A delivery robot's suspension arms need soft end stops, one for each direction on each of two arms, so 8,000 a year of one pattern. Each sits round an upright 8 mm steel rod, either on the chassis plate, 18.5 mm below the resting arm, where it should stop the arm after about 12.5 mm, or under a 14 mm stem, 25 mm above the arm's spring seat, where it should stop it after about 19 mm. The arm meets it with a face that has a slot 9 mm wide and 15 mm long for the rod, pressing with about 40 N when the robot is lifted and harder in knocks; the upper one lies inside a spring of 19.6 mm bore whose foot swings 2.3 mm sideways.

Both gaps leave the same height: 18.5 − 12.5 and 25 − 19 are each 6 mm, so one plain ring serves all four places. It can be cut from 6 mm natural rubber sheet on a steel-rule die, with no mould.

The outside is 14 mm, the same as the stem that backs it. Inside the spring that leaves 2.8 mm a side, more than the 2.3 mm that the coil swings. It must also be wider than the arm's 9 mm slot, or it would be pushed into it; at 14 mm it bears on 2.5 mm of metal each side.

With the corners beyond the slot's round ends, that bearing area is about 41 mm², so 40 N gives 1.0 MPa. Harder knocks are to be tested. The 8.5 mm bore clears the rod by 0.25 mm all round.

The model, in CadQuery:

```python
"""Buffer."""

import cadquery as cq

ROD_D = 8
BUFFER_D = 14
BUFFER_H = 6

result = (
    cq.Workplane("XY")
    .circle(BUFFER_D / 2)
    .circle((ROD_D + 0.5) / 2)
    .extrude(BUFFER_H)
)
```
